This piece joins the two side links of a robot's thigh. Datum: knee axis, x along the thigh, z up, y toward the horns.
- Horn-side link at y = 15.5: screws at (14, ±4.2), (41.3, 2.5), (37.1, -4.8), each 5.5 mm deep here.
- Bearing-side link at y = -19: screws at (24, -3.5), (30.6, -3.5), (40, 2.2), 6.7 mm deep.
- Each link has a 2.6 x 1.5 mm peg at (25, 3).
- Through the knee's 180°, the hip link turns within 26.8 mm of the knee axis, from y = -7.5 to 7.5, the knee servo's tail within 17.7 mm, out to y = -17.5, and the cap on its base within 11.2 mm, out to y = -18.7.
- Ankle axis at (51.4, -8.1). The lower leg's head, with the servo tab screwed to it, turns within 14.5 mm of it, from y = -5.3 to 7.5, and the cap on the ankle servo's base within 11.2 mm, out to y = -18.7. Folded, the lower leg and its servo lie below z = -2.1, and they open downward: the leg runs back past the knee, from y = -5.3 to 4; the servo's case turns within 17.7 mm of the ankle axis, from y = -17.5 to 7.2, and its tail tab within 22.2 mm, from y = 4 to 7.5 with its screw.
- On the horn side, each servo's tower turns within 9.1 mm of its axis out to y = 10.6, and tower and horn within 6 mm from there to the link.
- A flat lead, 3.6 x 1.2 mm with a plug on its end, crosses the top near x = 32.
- Twist up to 0.39 N m.
- 60 a year.

Both joints sweep through the thigh, so only a short bridge can cross it. The beam starts at x = 27.3, half a millimetre outside the hip link's sweep, and its underside stays 0.5 mm above the folded ankle servo. A round hollow clears the lower leg's head. About 7 x 8.6 mm is left at the narrowest, which takes 0.39 N m at under 6 MPa.

From the beam, two cheeks run along the links. The horn-side one is long and 4.2 mm thick, with 1.8 mm bosses so that the screws find their full 5.5 mm. The bearing-side one is 7.7 mm thick and starts at x = 19, past the servo's tail.

The lead's plug won't pass a loop that fits the lead, so a hook open at one side holds it on top of the beam.

PLA, printed on the long cheek; the short one and the hook need supports. A machined block would be mostly chips.

The model, in CadQuery:

```python
"""Brace plate right."""

from math import cos, radians, sin, tan
import cadquery as cq

PILOT = 1.5
PLAY = 0.3  # running clearance of printed faces
LEAD_IN = 0.3
PEG, PEG_LENGTH = 2.6, 1.5  # locating pegs between the links
SERVO_WIDTH = 12.0
SERVO_TAIL = 16.7
SERVO_DEPTH = 21.5
HORN_ARM = 11.5
CAP_FLOOR = 1.2
SEAT = 4.0
SCREW_SPREAD = 4.2  # each side of a horn's arm
THIGH, DOG_LEG, BEND = 52.0, 9.0, 30.0  # knee to ankle; the thigh leaves the knee DOG_LEG above that line
ANKLE = (THIGH * cos(radians(DOG_LEG)), -THIGH * sin(radians(DOG_LEG)))
ELBOW = ANKLE[0] + ANKLE[1] / tan(radians(BEND))
BRACE_HALF = 7.0
LEVER_IN = SEAT + HORN_ARM
IDLE_IN = SEAT - SERVO_DEPTH - CAP_FLOOR - PLAY
BRACE_GAP, BRACE_NOTCH, HOOK_X = 11.3, 27.3, 31.8  # half the room between its cheeks; start of its beam; the ankle lead's place on it
BRACE_BOSS = 1.8
LEVER_SCREW_X, IDLE_SCREWS = 14.0, [(24.0, -3.5), (30.6, -3.5), (40.0, 2.2)]
THIGH_PEG = (25.0, 3.0)
HOOK_ROOM, HOOK_NIB = 1.6, 0.4  # under the hooks that take a flat lead from the side


def side_view(y, x=0, z=0):
    """Workplane with x and z as drawn; an extrusion runs toward -y."""
    return cq.Workplane("XZ", origin=(x, y, z))


def block(x, y, z):
    """A box between the given limits."""
    return cq.Workplane("XY", origin=(x[0], y[0], z[0])).box(x[1] - x[0], y[1] - y[0], z[1] - z[0], centered=False)


def peg_hole(body, plane, y):
    """A hole for a locating peg, with a 90 degree mouth."""
    place = cq.Workplane(plane, origin=(THIGH_PEG[0], y, THIGH_PEG[1]))
    diameter = PEG + PLAY
    return (
        body.copyWorkplane(place)
        .pushPoints([(0, 0)])
        .cskHole(diameter, diameter + 2 * LEAD_IN, 90, PEG_LENGTH + PLAY)
    )


def from_ankle(back, up):
    """A point of the thigh, measured back along its outer stretch and up from it."""
    a = radians(BEND)
    return ANKLE[0] - back * cos(a) + up * sin(a), ANKLE[1] + back * sin(a) + up * cos(a)


LEVER_SCREWS = [p for up in (-SCREW_SPREAD, SCREW_SPREAD) for p in ((LEVER_SCREW_X, up), from_ankle(LEVER_SCREW_X, up))]


def thigh(half, y, width):
    skew = half * tan(radians(BEND / 2))
    return (
        side_view(y)
        .moveTo(0, -half)
        .lineTo(ELBOW - skew, -half)
        .lineTo(*from_ankle(0, -half))
        .threePointArc(from_ankle(-half, 0), from_ankle(0, half))
        .lineTo(ELBOW + skew, half)
        .lineTo(0, half)
        .threePointArc((-half, 0), (0, -half))
        .close()
        .extrude(width)
    )


def hook(arm, y, width):
    """Stands on the beam over a flat lead at HOOK_X, and is open toward -x."""
    return (
        side_view(y, HOOK_X, BRACE_HALF)
        .polyline([(2.2, 0), (4.8, 0), (4.8, HOOK_ROOM + arm), (-3.6, HOOK_ROOM + arm), (-3.6, HOOK_ROOM),
                   (-2.9, HOOK_ROOM - HOOK_NIB), (-2.2, HOOK_ROOM), (2.2, HOOK_ROOM)])
        .close()
        .extrude(width)
        .edges("|Y").edges(">Z").fillet(1.4)
    )


def make_brace_plate_right():
    below, over_servo = -30, ANKLE[1] + SERVO_WIDTH / 2 + 0.5
    brace = thigh(BRACE_HALF, LEVER_IN, LEVER_IN - IDLE_IN)

    # Room for the hip link and the knee servo
    notch = (
        cq.Workplane("XY")
        .polyline([(-10, IDLE_IN), (19, IDLE_IN), (19, -BRACE_GAP), (BRACE_NOTCH, -BRACE_GAP), (BRACE_NOTCH, BRACE_GAP),
                   (10.5, BRACE_GAP), (8.5, LEVER_IN - 1.5), (8.5, LEVER_IN), (-10, LEVER_IN)])
        .close()
        .extrude(10, both=True)
        .edges("|Z").edges(">X").fillet(1.2)
    )
    brace = brace.cut(notch)

    # Room for the ankle servo as it folds, and for the head of the lower leg as it turns
    brace = brace.cut(block((BRACE_NOTCH, 70), (-BRACE_GAP, BRACE_GAP), (below, over_servo)))
    brace = brace.cut(block((ANKLE[0] - SERVO_TAIL - 1.5, 70), (IDLE_IN, 0), (below, over_servo)))
    head = (
        cq.Workplane("XY", origin=(ANKLE[0], 0, ANKLE[1]))
        .moveTo(13, -BRACE_GAP)
        .threePointArc((18.5, 0), (13, BRACE_GAP))
        .lineTo(8.5, BRACE_GAP)
        .lineTo(8.5, LEVER_IN)
        .lineTo(0, LEVER_IN)
        .lineTo(0, IDLE_IN)
        .lineTo(12.2, IDLE_IN)
        .lineTo(12.2, -BRACE_GAP)
        .close()
        .revolve(360, (0, 0), (0, 1))
    )
    brace = brace.cut(head)
    brace = brace.edges("|Y").edges(">X or <Z").fillet(1.0)

    # Hook over the ankle lead, and bosses that take the whole length of the lever's screws
    brace = brace.union(hook(2.4, 0.5, 4.0))
    brace = brace.union(side_view(BRACE_GAP).pushPoints(LEVER_SCREWS).circle(2.2).extrude(BRACE_BOSS))
    brace = brace.cut(
        side_view(LEVER_IN).pushPoints(LEVER_SCREWS).circle(PILOT / 2).extrude(LEVER_IN - BRACE_GAP + BRACE_BOSS + 0.3)
    )
    brace = brace.cut(
        side_view(IDLE_IN).pushPoints(IDLE_SCREWS).circle(PILOT / 2).extrude(-(-IDLE_IN - BRACE_GAP + 0.3))
    )
    brace = peg_hole(brace, "ZX", LEVER_IN)
    return peg_hole(brace, "XZ", IDLE_IN)


result = make_brace_plate_right()
```
